We need the moving closure for one bay of a cab's one-way air vent, 400,000 a year. It hangs on four fixed necks and lies on a flat seat 17 degrees from upright, lower edge outward.

Datum: the middle of the row of necks, measured in the seat's plane.

- Necks: at 28 and 74 mm either side, 7.6 mm wide, 1.8 mm thick, leaning 17 degrees toward the seat's lower edge.
- Shoulders: 12.4 mm wide, 1.0 mm above the seat, 2.2 to 3.5 mm above the datum. A bridge 5.2 mm wide joins each to the upper side of its neck. The seat has a hole under each shoulder and its bridge, right up to the neck, which must stay covered.
- Window: 173 mm wide, from 4.1 to 32.3 mm below, crossed by ribs. The seat ends at 35.4 mm.
- Room: 181.4 mm between side walls, 5.4 mm above the datum, 38 mm below.

It must start to lift by 10 Pa, fall shut by its own weight, also with the vent tilted 11 degrees against it, and take 300 Pa either way. Expect rain, dust and ozone, from -40 to +80 C.

A flexible sheet can be valve and hinge in one, so I use EPDM, which stands ozone and cold. At 0.8 mm it leaves 0.2 mm of play under the shoulders and weighs 0.0008 × 1150 × 9.81 = 9 Pa. On the 17 degree seat, 2.6 Pa balances that; tilted by 11 degrees, about 0.9 Pa still closes it.

The outline is 179 x 41.5 mm. That laps the window by 3 mm at each end and clears the walls by 1.2 mm. The free edge passes the seat's end by 1 mm, so the land stays covered as the sheet floats.

Four slots, 9.4 x 3 mm, stretch by a third to pass the shoulders, then sit loosely round the necks so that the sheet lies flat. The 4 mm web above them covers the holes right up to the necks, because the sheet's weight keeps each slot's upper edge resting on its neck. At 300 Pa each neck holds back only about 0.6 N. Slot corners are R0.5 against tearing.

With one thickness and R10 outer corners, a steel-rule die cuts outline and slots from calendered sheet in one stroke, which suits 400,000 a year.

The part in CadQuery (millimetres):

```python
"""Flap. Flat, with its four slots along the x axis.
+y is up, and z = 0 is the face on the seat. As the sheet hangs, the origin is 0.5 mm below the middle of the necks."""

import cadquery as cq

FLAP_W, FLAP_L, FLAP_R = 179, 41.5, 10
FLAP_T = 0.8  # 1/32 inch sheet; upright, its weight holds it shut up to 2.6 Pa
SLOT_W = 9.4
SLOT_L = 3
SLOT_R = 0.5
SLOT_WEB = 4
HOOK_X = (-74, -28, 28, 74)

slots = (
    cq.Workplane("XY")
    .pushPoints([(x, 0) for x in HOOK_X])
    .rect(SLOT_W, SLOT_L)
    .extrude(FLAP_T)
    .edges("|Z")
    .fillet(SLOT_R)
)

flap = (
    cq.Workplane("XY")
    .center(0, SLOT_L / 2 + SLOT_WEB - FLAP_L / 2)
    .rect(FLAP_W, FLAP_L)
    .extrude(FLAP_T)
    .edges("|Z")
    .fillet(FLAP_R)
    .cut(slots)
)

result = flap
```
